A robot's forearm turns about the elbow and carries the wrist with its 210 kg load. From the elbow axis and the middle plane, the elbow reducer (290 mm body, 24 M12 on 324 mm) seats 141 mm to the right. Its motor (180 mm spigot, four M12 on 215 mm) seats 65 mm to the left, and the two must be in line. The wrist bolts on 567 mm ahead, with a 176 mm spigot and twelve M10 on 213 mm, centred 55 mm below the axis. On that line a 48 mm drive tube runs back to three motors on a face 232 mm behind. One motor is in line with the tube, the others 165.6 mm above and below, with belts that fitters must reach. The load's centre is 1.53 m ahead, and the wrist weighs about 100 kg at 0.95 m. The reducer runs in oil, the belts dry. The forearm also carries the elbow's two stop buffers (M10, 210 mm ahead and 146 mm to the right), the notch for the elbow's zero gauge, three cable clamps (two M6 each), three hose brackets (M10) and, on top, extra load on four M12. We need 1,000 a year.

Every kilogram here loads elbow and shoulder, so the forearm is A356, sand-cast on cores that leave outer walls of 16 mm. At 380 mm ahead the moment is 2,060 × 1.15 + 981 × 0.57 = 2.9 kN m. On a tube of about 250 mm that is some 4.5 MPa at rest, which leaves room for the drive's peaks.

The inside is divided. A bulkhead carries the drive tube's bearing, and a boss round the pinion holds a shaft seal between the reducer's oil and the motor's side. Level with the elbow axis the bulkhead thins to 6 mm between oil and belts, so castings must be tested for leaks there. The seats for reducer and motor are close bores. They are milled from opposite sides, the second from a zero probed in the first, so that the pinion meshes true.

The rear is a flat face with openings for the pulleys. A window of 60 × 210 mm in the left side lets a hand guide both belts on.

The model, in CadQuery:

```python
"""Forearm."""

import math
import cadquery as cq

A4_DROP = 55
CLOSE = 0.02
LEAD_IN = 0.5
STOCK, DRAFT = 4, 1.5  # on the machined faces of castings; degrees
LEAN = math.tan(math.radians(DRAFT))
PITCH = {3: 0.5, 4: 0.7, 5: 0.8, 6: 1, 8: 1.25, 10: 1.5, 12: 1.75, 16: 2, 20: 2.5, 24: 3}
B6911_D, B6911_WIDTH = 80, 13


def up(z, x=0, y=0):
    return cq.Plane((x, y, z), (1, 0, 0), (0, 0, 1))


def down(z, x=0, y=0):
    return cq.Plane((x, y, z), (1, 0, 0), (0, 0, -1))


def left(y, x=0, z=0):
    return cq.Plane((x, y, z), (1, 0, 0), (0, 1, 0))


def right(y, x=0, z=0):
    return cq.Plane((x, y, z), (1, 0, 0), (0, -1, 0))


def front(x, y=0, z=0):
    return cq.Plane((x, y, z), (0, 1, 0), (1, 0, 0))


def rear(x, y=0, z=0):
    return cq.Plane((x, y, z), (0, 1, 0), (-1, 0, 0))


def turned_by(face, angle):
    return face.rotated((0, 0, angle))


def polar(r, angle):
    return r * math.cos(math.radians(angle)), r * math.sin(math.radians(angle))


def circle(d, count, first=0):
    return [polar(d / 2, first + 360 * k / count) for k in range(count)]


def corners(x, y):
    return [(x, y), (-x, y), (-x, -y), (x, -y)]


def radial(r, z, angle):
    """A face that looks away from the z axis."""
    return cq.Plane((*polar(r, angle), z), (*polar(1, angle + 90), 0), (*polar(1, angle), 0))


def gauged(d):
    """The bore for a spigot that brings gears or bearings into line: H7, finished to a gauge."""
    return d + CLOSE


def port(face, size, depth, above=0):
    """A fine thread through a wall, for a screw plug."""
    return face, CENTRE, size, depth, "tap through", above


def notch(face):
    """The cone into which a gauge's feeler drops at the axis's zero."""
    return face, CENTRE, 2, 4, "notch"


CENTRE = [(0, 0)]
MAIN_MOTOR_SPIGOT, MAIN_MOTOR_BOLTS = 180, 215
WRIST_MOTOR_SPIGOT, WRIST_MOTOR_BOLTS = 110, 130
BIG_LENGTH = 130
SMALL_FLANGE_END, SMALL_BODY, SMALL_LENGTH = 36, 290, 111
SMALL_BOLTS = circle(324, 24, 7.5)
SPUR_W = 17
SPUR_GAP = 7
MOTOR_RECESS = 30
PINION_END = BIG_LENGTH + SPUR_GAP + SPUR_W - MOTOR_RECESS
PINION_SEAL_D, PINION_SEAL_WIDTH = 50, 7  # DIN 3760
CLAMP_HOLES = [(-41, 0), (41, 0)]
NOTCH_D = 6
A3_FACE = -177
A3_NOTCH = right(-172, 200, 45)
BELT_W = 20
LANE = BELT_W + 2
PULLEY_FLANGE = 2
LANE_STEP = LANE + 2 * PULLEY_FLANGE
MOTOR_PITCH = 165.6
ARM_WALL, ARM_REAR, ARM_FRONT, ELBOW_D = 16, -232, 567, 356
ELBOW_FACE = A3_FACE + SMALL_FLANGE_END
A3_MOTOR_Y = A3_FACE + SMALL_LENGTH + SPUR_GAP + PINION_END
ARM_ROWS = [  # along, bottom, top, half width, fullness
    (ARM_REAR - STOCK, -304, 194, 86, 6), (-120, -296, 188, 94, 4.6), (0, -266, 168, 112, 3.4), (120, -222, 126, 124, 2.7),
    (250, -190, 88, 127, 2.2), (380, -181, 73, 126, 2), (ARM_FRONT + STOCK, -178, 68, 123, 2)]
BULKHEAD, BULKHEAD_T, A4_BELT, REAR_WALL, PULLEY_WAY, TUBE_WAY = -132, 20, -160, 19, 96, 56
A4_BEARING, A4_BOSS = BULKHEAD - B6911_WIDTH - 2, 104  # the bearing sits in a boss behind the bulkhead, with 12 mm of wall to the oil room of A3
A5_BELT = A4_BELT - LANE_STEP
A5_SCREWS = 30
MOTOR_AT = [(0, MOTOR_PITCH), (0, -MOTOR_PITCH)]  # A4 below, A5 above
PLATE_SCREWS = corners(72, 28)
ARM_BACK, ARM_BULKHEAD, ARM_NOSE = rear(ARM_REAR, 0, -A4_DROP), rear(BULKHEAD, 0, -A4_DROP), front(ARM_FRONT, 0, -A4_DROP)
ARM_SIDE = left(96, -179, -A4_DROP)
SIDE_COVER = (90, 240, 14)
WINDOW = (60, 210, 8)
SIDE_SCREWS = [(side * (SIDE_COVER[0] + WINDOW[0]) / 4, z) for side in (1, -1) for z in (-105, -35, 35, 105)]
SIDE_HOLES = [(ARM_SIDE, SIDE_SCREWS, 5, 13.5, "tap"), (ARM_SIDE, [(A5_BELT - A5_SCREWS - ARM_SIDE.origin.x, 0)], 5, 42)]
ARM_BOSSES = [left(y, x, -163) for x, y in ((-50, 118), (50, 118), (285, 97))]  # for the brackets of a tool's hoses
ARM_MEDALLION = left(129, 425, -A4_DROP)
SEAL_BOSS, SEAL_WAY, PINION_WAY = left(-11), 72, 44  # the pinion's seal goes in, and comes out, from the motor's side
ROOT_SPIGOT = 176
ROOT_BOLTS = circle(213, 12)
A3_BUFFERS, A3_LAND = [down(22, 210, -146), up(160, 210, -146)], (right(A3_NOTCH.origin.y, 210, 91), 62, 144)
ARM_CLAMPS = [turned_by(front(238, -146, 96), 90), turned_by(left(100, 140, 130), 90), turned_by(left(98, -185, 128), 90)]
ARM_PLUGS = [port(cq.Plane(cq.Location(right(-76)) * cq.Location(radial(ELBOW_D / 2 + 1, 0, a))), 16, 34, above=2) for a in (68, 112)]
ARM_SEATS = [  # face, diameter, top, bottom, fit
    (right(ELBOW_FACE), ELBOW_D + 4, STOCK, 0),
    (right(ELBOW_FACE), gauged(SMALL_BODY), 0, -37, True),  # runs out in the cored relief
    (right(-38), PINION_WAY, 0, -28, True),
    (left(A3_MOTOR_Y), 258, STOCK, 0),
    (left(A3_MOTOR_Y), gauged(MAIN_MOTOR_SPIGOT), 0, -5, True),
    (ARM_NOSE, 260, STOCK, 0),
    (ARM_NOSE, ROOT_SPIGOT, 0, -8, True),
    (ARM_BACK, gauged(WRIST_MOTOR_SPIGOT), 0, -REAR_WALL - 3, True)]
PINION_SEAL_SEAT = (SEAL_BOSS, PINION_SEAL_D, 0, -PINION_SEAL_WIDTH - 1, True)
A4_BEARING_SEAT = (rear(A4_BEARING, 0, -A4_DROP), B6911_D, 0, A4_BEARING - BULKHEAD, True)  # H7: this bearing floats as the forearm warms
ARM_HOLES = [  # face, places, size, depth, kind, above
    (right(ELBOW_FACE), SMALL_BOLTS, 12, 28, "tap"),
    (left(A3_MOTOR_Y), circle(MAIN_MOTOR_BOLTS, 4, 45), 12, 22, "tap through"),
    (ARM_NOSE, ROOT_BOLTS, 10, 25, "tap"),
    (ARM_BACK, [(x + u, y + v) for x, y in MOTOR_AT for u, v in PLATE_SCREWS], 8, 20, "tap"),
    (ARM_BACK, circle(WRIST_MOTOR_BOLTS, 4, 45), 8, REAR_WALL, "tap through"),
    *[(face, CENTRE, 10, 18, "tap") for face in A3_BUFFERS],
    *[(face, CLAMP_HOLES, 6, 13, "tap") for face in ARM_CLAMPS],
    (up(186, 140, 45), [(0, -30), (0, 25)], 12, 20, "tap"),
    (up(226, -185), [(0, -32), (0, 32)], 12, 20, "tap"),
    *ARM_PLUGS,
    *SIDE_HOLES,
    *[(face, CENTRE, 10, 14, "tap") for face in ARM_BOSSES],
    notch(A3_NOTCH)]


def polygon(points):
    """A third number at a corner is its radius."""
    outline = cq.Sketch().polygon([p[:2] for p in [*points, points[0]]])
    for x, y, radius in (p for p in points if len(p) == 3):
        outline = outline.vertices(cq.selectors.NearestToPointSelector((x, y, 0))).fillet(radius).reset()
    return outline


def turn(face, points):
    """Revolves an outline of (diameter, height) about the normal of a face."""
    outline = polygon([(d / 2, *rest) for d, *rest in points])
    plane = cq.Plane(face.origin, face.xDir, face.yDir * -1)
    return cq.Workplane(plane).placeSketch(outline).revolve(360, (0, 0, 0), (0, 1, 0))


def disc(face, d, low, high, at=CENTRE):
    return cq.Workplane(face).workplane(offset=low).pushPoints(at).circle(d / 2).extrude(high - low)


def pad(face, width, height, low, high, radius=0):
    outline = cq.Sketch().rect(width, height)
    if radius:
        outline = outline.vertices().fillet(radius).reset()
    return cq.Workplane(face).workplane(offset=low).placeSketch(outline).extrude(high - low)


def slab(face, points, low, high):
    return cq.Workplane(face).workplane(offset=low).placeSketch(polygon(points)).extrude(high - low)


def cutter(face, points):
    return turn(face, [(0, points[0][1]), *points, (0, points[-1][1])])


def drill(face, at, d, depth, kind="plain", above=0):
    """Tools for holes: plain, tap, tap through or notch; under a thread the core hole goes 3 pitches deeper."""
    points = [(d, above), (d, -depth)]
    if kind == "notch":
        points = [*[(w, (w - NOTCH_D) / 2 - 0.05) for w in (NOTCH_D + 2, d)], (d, -depth)]
    if kind == "tap":
        core = d - PITCH[d]
        points += [(core, -depth), (core, -depth - 3 * PITCH[d])]
    tool = cutter(up(0), points).val()
    return [tool.moved(cq.Location(face) * cq.Location((x, y, 0))) for x, y in at]


def machine(face, d, top, bottom, fit=False):
    """The tool for a face or a bore; a bore that fits has a lead-in."""
    mouth = [(d + 2 * LEAD_IN, top), (d, top - LEAD_IN)] if fit else [(d, top + 1)]
    return cutter(face, [*mouth, (d, bottom)])


def section(x, y0, y1, half, n):
    """A full ellipse across x: y0 to y1 wide, half high on each side of the parting, from which it leans in."""
    y, wide, edges, count = (y0 + y1) / 2, (y1 - y0) / 2, [], 20
    lean = LEAN * half
    for high in (half, -half):
        turns = [k * math.pi / 400 for k in range(401)]
        rise = [abs(math.sin(t)) ** (2 / n) if 0 < k < 400 else 0 for k, t in enumerate(turns)]
        fine = [cq.Vector(x, y + (wide - lean * r) * math.copysign(abs(math.cos(t)) ** (2 / n), math.cos(t)), high * r)
                for t, r in zip(turns, rise)]
        run = [0]
        for a, b in zip(fine, fine[1:]):
            run.append(run[-1] + (b - a).Length)
        points = [fine[0]]
        for k in range(1, count):
            s = run[-1] * k / count
            i = sum(r <= s for r in run) - 1
            points.append(fine[i] + (fine[i + 1] - fine[i]) * ((s - run[i]) / (run[i + 1] - run[i])))
        points.append(fine[-1])
        ways = [cq.Vector(0, -lean, way * high).normalized() * (run[-1] / count) for way in (1, -1)]
        edges.append(cq.Edge.makeSpline(points, tangents=ways, parameters=list(range(count + 1)), scale=False))
    return cq.Wire.assembleEdges(edges)


def even(rows, count):
    """Rows at even steps, on curves that pass through the given ones without overshoot."""
    steps = [math.hypot(b[0] - a[0], max(abs(v - u) for u, v in zip(a[1:4], b[1:4]))) for a, b in zip(rows, rows[1:])]
    rates = [[(v - u) / h for u, v in zip(a, b)] for a, b, h in zip(rows, rows[1:], steps)]
    slopes = [rates[0], *([2 * p * q / (p + q) if p * q > 0 else 0 for p, q in zip(a, b)] for a, b in zip(rates, rates[1:])), rates[-1]]
    for i in range(count):
        s, k = i * sum(steps) / (count - 1), 0
        while k < len(steps) - 1 and s > steps[k]:
            s, k = s - steps[k], k + 1
        t, h = s / steps[k], steps[k]
        yield [(1 + 2 * t) * (1 - t) ** 2 * a + t * (1 - t) ** 2 * h * p + t * t * (3 - 2 * t) * b + t * t * (t - 1) * h * q
               for a, b, p, q in zip(rows[k], rows[k + 1], slopes[k], slopes[k + 1])]


def arm_shell(wall=0):
    """A smooth solid through rows (x, z0, z1, half width, fullness)."""
    rows = [(x, z0 + wall, z1 - wall, half - wall, n) for x, z0, z1, half, n in ARM_ROWS]
    wires = [section(*row).moved(cq.Location(right(0))) for row in even(rows, 14)]
    return cq.Workplane(obj=cq.Solid.makeLoft(wires))


room = (
    arm_shell(ARM_WALL)
    .intersect(pad(front(0), 600, 800, ARM_REAR + 30, ARM_FRONT - 36))
    .cut(pad(front(BULKHEAD), 600, 800, 0, BULKHEAD_T))
    .cut(slab(left(0), [(-125, -200), (160, -200), (160, 160, 90), (-125, 160)], A3_MOTOR_Y - 22, 200))
    .cut(slab(right(0), [(-125, 200), (170, 200), (170, -170, 100), (-125, -170)], 27, 200))
    .cut(disc(ARM_BULKHEAD, A4_BOSS, 0, BULKHEAD - A4_BEARING))
    .cut(turn(SEAL_BOSS, [(0, -19), (76, -19), (60, 0), (0, 0)]))
    .cut(disc(right(0), 320, 50, 200))  # walls round the oil room and the motor's well
    .cut(disc(left(0), 286, 56, 200))
)

arm = (
    arm_shell()
    .union(turn(right(0), [(0, 0), (ELBOW_D - 30, 0), (ELBOW_D + 4, 50), (ELBOW_D, -ELBOW_FACE + STOCK), (0, -ELBOW_FACE + STOCK)]))
    .union(turn(left(0), [(0, 0), (304, 0), (296, 84), (0, 84)]))
    .union(slab(up(0), [(183, A3_NOTCH.origin.y - STOCK, 6), (238, A3_NOTCH.origin.y - STOCK, 6), (238, -60), (150, -60), (150, -120), (183, -120)],
                A3_BUFFERS[0].origin.z, A3_BUFFERS[1].origin.z))
    .union(pad(up(0, 140, 45), 64, 110, 60, 186, 8))  # seats for the extra load
    .union(pad(up(0, -185), 56, 104, 170, 226, 8))
    .union(pad(ARM_CLAMPS[2], 104, 36, -44, 0, 8))
    .union(pad(ARM_SIDE, SIDE_COVER[0] + 4, SIDE_COVER[1] + 4, -16, STOCK, SIDE_COVER[2] + 2))
    .union(cutter(ARM_MEDALLION, [(116, -24), (110, 0, 3)]))
)
for face in ARM_BOSSES:
    arm = arm.union(cutter(face, [(38, -56), (32, 0, 2)]))

arm = (
    arm.cut(room)
    .cut(turn(right(0), [(0, 0), (PINION_WAY - 2 * STOCK, 0), (PINION_WAY - 2 * STOCK, 38), (250, 38), (254, 60), (296, 64), (296, 108),
                         (SMALL_BODY - 2 * STOCK, 115), (SMALL_BODY - 2 * STOCK, 150), (0, 150)]))
    .cut(turn(left(0), [(0, 0), (SEAL_WAY, 0), (SEAL_WAY, A3_MOTOR_Y + STOCK), (262, A3_MOTOR_Y + STOCK), (276, 140), (0, 140)]))
    .cut(disc(ARM_NOSE, ROOT_SPIGOT - 2 * STOCK, -40, STOCK + 1))
    .cut(pad(ARM_BACK, 112, 440, -34, -REAR_WALL, 40))
    .cut(disc(ARM_BACK, PULLEY_WAY, -34, STOCK + 1, at=MOTOR_AT))
    .cut(disc(ARM_BACK, WRIST_MOTOR_SPIGOT - 2 * STOCK, -34, STOCK + 1))
    .cut(disc(ARM_BULKHEAD, TUBE_WAY, -22, 22))
    .cut(pad(ARM_SIDE, WINDOW[0], WINDOW[1], -44, STOCK + 1, WINDOW[2]))
    .cut(disc(ARM_BULKHEAD, 28, -22, 1, at=MOTOR_AT))
)

arm = (
    arm.cut(pad(ARM_BACK, 300, 600, 0, STOCK + 1))
    .cut(pad(ARM_SIDE, SIDE_COVER[0] + 8, SIDE_COVER[1] + 8, 0, STOCK + 1))
    .cut(pad(*A3_LAND, 0, STOCK + 1))
)
for seat in (*ARM_SEATS, PINION_SEAL_SEAT, A4_BEARING_SEAT):
    arm = arm.cut(machine(*seat), clean=False)
drills = [tool for holes in ARM_HOLES for tool in drill(*holes)]
arm = arm.cut(cq.Workplane().newObject(drills), clean=False)

result = arm
```
